At the end of a drone's straight wing, where the winglet begins, the thin skins need a rib. x runs aft from the spar's axis, z up from the chord line, y outboard.

- Skins, bonded above and below: 12% thick, 2.5% cambered section from x −51 to 215, walls 0.45 mm.
- Spar: a 20 mm carbon tube at x 0, z 8, ending at y 1,611. The skins grow and shrink along it by a few millimetres between −20 and +45 °C, and must be free to.
- A 4 mm rod lies in the leading edge, its axis at x −48.
- Aileron: hinged at x 164, its outer end at y 1,602.5. The open end of the wing beside it must be closed.
- The winglet pushes sideways with about 15 N.
- Left and right wings, 160 a year in all.

Birch plywood 3 mm thick, laser cut, bonds along its edge to both skins and holds their shape with little weight. A flat plate can be turned over, so one piece serves both wings.

The rib stands just outside y 1,604, about 1.6 mm clear of the aileron. It runs from behind the leading edge rod back to x 204, about 250 mm, and so closes the side of the aileron's notch as well, all but the last 11 mm. There the skins are at most 3.5 mm apart, and the adhesive that joins them must fill the wedge. Its outline lies 0.6 mm inside the skins' outer face: the wall plus a 0.15 mm bond line.

The spar's hole is 20.2 mm and must stay free of adhesive, so that the rib slides as the skins move. Only 1.3 mm of wood parts it from the upper skin's bond line, and adhesive squeezed out there can reach the tube: wax the tube's end before the skins are bonded. The tube stands almost 4 mm past it, which keeps it engaged when the skins grow.

Two windows behind the spar save weight and leave 5 to 11 mm of wood along the skins. The part beside the aileron stays solid, because it is thin and has to close the notch.

The model, in build123d:

```python
"""Wing tip rib."""

import math
from collections import namedtuple
from functools import cache
from build123d import *

UPPER, LOWER = 1, -1
GLUE = 0.15  # bond line
PLY, THIN_PLY = 4, 3  # birch aircraft plywood
EDGE_ROD_D = 3
Panel = namedtuple("Panel", "root tip front back thick camber hinge flap hinges servo")
WING_X, WING_Z, INCIDENCE = 665, 337, 1  # the main spar's place
WING = Panel(155, 1604, (-151, -51), (221, 215), 0.12, 0.025, 0.81, 915, (960, 1160, 1360, 1560), 1200)
TAIL_X, TAIL_Z, TAIL_ANGLE = 1700, 316, 33.5
TAIL = Panel(74, 524, (-186, -30), (90, 146), 0.10, 0, 0.75, 92, (118, 310, 490), 186)
SKIN, EDGE = 0.45, 0.55  # wall at its thinnest (0.5 in the mean), and half of the trailing edge's thickness
CORE = SKIN + GLUE
SPAR_Z = 8
OUTER_TUBE = (20, 17)
NOSE_ROD_D = 4
TIP_RIBS = {panel: panel.tip + GLUE + THIN_PLY / 2 for panel in (WING, TAIL)}
TAIL_RODS = [(-105, 10, 8, 521), (-68, 8, 6, 110)]
HINGE_SPAR_X = -13
Z = Vector(0, 0, 1)
CUT = Mode.SUBTRACT
WING_AT = Pos(WING_X, 0, WING_Z) * Rot(0, INCIDENCE, 0)
TAIL_AT = Pos(TAIL_X, 0, TAIL_Z) * Rot(TAIL_ANGLE, 0, 0)
PANEL_AT = {WING: WING_AT, TAIL: TAIL_AT}


def spline(points, closed=False):
    return Edge.make_spline([Vector(*p) for p in points], periodic=closed, parameters=list(range(len(points) + closed)))


def foil_point(front, back, thick, camber, v, inset=0, edge=EDGE):
    """A point (x, z) of a NACA four-digit section. v runs from -1 at the trailing edge below, round the nose, to 1 above; its square is the share of the chord."""
    def outer(v):
        u, chord = v * v, back - front
        mean = camber * ((0.8 * u - u * u) / 0.16 if u < 0.4 else (0.2 + 0.8 * u - u * u) / 0.36)
        half = 5 * thick * (0.2969 * abs(v) - 0.126 * u - 0.3516 * u ** 2 + 0.2843 * u ** 3 - 0.1036 * u ** 4) + edge * u / chord
        return complex(front + u * chord, (mean + math.copysign(half, v)) * chord)

    along = outer(v + 1e-4) - outer(v - 1e-4)
    point = outer(v) - 1j * inset * along / abs(along)
    return point.real, point.imag


def in_edge(section, end, inset, edge=EDGE):
    """The point (x, z) in a section's leading (-1) or trailing (1) edge that lies inset from both faces."""
    outside, inside = (0.01 if end < 0 else 1), 0.55
    for _ in range(20):
        v = (outside + inside) / 2
        upper, lower = (foil_point(*section, face * v, inset, edge) for face in (UPPER, LOWER))
        outside, inside = (outside, v) if upper[1] > lower[1] else (v, inside)
    return (upper[0] + lower[0]) / 2, (upper[1] + lower[1]) / 2


def foil(panel, y):
    """Leading edge, trailing edge, thickness and camber at a station."""
    share = (y - panel.root) / (panel.tip - panel.root)
    return *(a + (b - a) * share for a, b in (panel.front, panel.back)), panel.thick, panel.camber


def skin_z(panel, x, y, face, inset=0):
    front, back, *_ = foil(panel, y)
    aim = x
    for _ in range(4):
        at, z = foil_point(*foil(panel, y), face * math.sqrt(min(max((aim - front) / (back - front), 0), 1)), inset)
        aim += x - at
    return z


def hinge_point(panel, y):
    front, back, *_ = foil(panel, y)
    x = front + panel.hinge * (back - front)
    return Vector(x, y, (skin_z(panel, x, y, UPPER) + skin_z(panel, x, y, LOWER)) / 2)


@cache
def on_hinge(panel, y, x=0):
    """A place at station y, x behind the hinge line, with its y along that line."""
    along = (hinge_point(panel, panel.tip) - hinge_point(panel, panel.flap)).normalized()
    aft = along.cross(Z).normalized()
    origin = hinge_point(panel, panel.flap) + aft * x
    return Plane(origin + along * (y - origin.Y) / along.Y, aft, aft.cross(along)).location


def window(wide, bottom, top, middle=0, radius=12):
    with Locations((middle, (bottom + top) / 2)):
        RectangleRounded(wide, top - bottom, radius, mode=CUT)


def nose_rod_at(y):
    return Vector(foil(WING, y)[0] + CORE + NOSE_ROD_D / 2, y, 0.2)


def panel_edge(panel, end, y):
    """Where the axis of a 3 mm rod would lie in a leading (-1) or trailing (1) edge. At the wing's tip there is no such rod, and the rib ends at this point."""
    x, z = in_edge(foil(panel, y), end, CORE + EDGE_ROD_D / 2 + 0.05 * (end < 0))
    return Vector(x, y, z)


def tubes_through(panel, y):
    """Spars that cross a rib, as (x, z, diameter)."""
    if panel == TAIL:
        x, d, *_ = TAIL_RODS[0]
        return [(on_hinge(TAIL, y, x).position.X, 0, d)]
    return [(0, SPAR_Z, OUTER_TUBE[0])]


def rib_outline(panel, y, start, end):
    faces = (y - THIN_PLY / 2, y + THIN_PLY / 2)
    along = [start + (end - start) * (k / 14) ** 1.6 for k in range(15)]
    upper, lower = ([(x, face * min(face * skin_z(panel, x, at, face, CORE) for at in faces)) for x in along] for face in (UPPER, LOWER))
    return Face(Wire([spline(lower), Edge.make_line(lower[-1], upper[-1]), spline(upper[::-1]), Edge.make_line(upper[0], lower[0])]))


def rib(panel, y):
    """A plywood rib. Its x and y are the panel's x and z. At the tip it runs on, and closes the side of the control surface's notch."""
    front = foil(panel, y)[0]
    start = nose_rod_at(y).X + NOSE_ROD_D / 2 + 0.3 if panel == WING else panel_edge(panel, -1, y).X + EDGE_ROD_D / 2 + 1
    end = min(on_hinge(panel, y + way * THIN_PLY / 2, HINGE_SPAR_X - PLY / 2).position.X for way in (-1, 1)) - GLUE
    tubes = tubes_through(panel, y)
    with BuildPart() as plate:
        with BuildSketch():
            add(rib_outline(panel, y, start, panel_edge(panel, 1, y).X if y > panel.tip else end))
            for x, z, d in tubes:
                with Locations((x, z)):
                    Circle(d / 2 + 0.1, mode=CUT) if panel == WING else SlotOverall(d + 0.9, d + 0.2, mode=CUT)  # the tail's rod crosses at a slant
            bays = [(front + 26, -24), (20, 67), (75, end - 12)] if panel == WING else [(tubes[0][0] + 14, end - 10)]
            for a, b in bays:
                top, bottom = (face * min(face * skin_z(panel, x, y, face) for x in (a + 3, b - 3)) - face * 5.5 for face in (UPPER, LOWER))
                if b - a > 18 and top - bottom > 6:
                    window(b - a, bottom, top, (a + b) / 2, min(top - bottom, b - a) * 0.4)
        extrude(amount=THIN_PLY / 2, both=True)
    return plate.part


def make_tip_rib(panel):
    return rib(panel, TIP_RIBS[panel])


result = [make_tip_rib(panel) for panel in PANEL_AT if panel == WING][0]
```
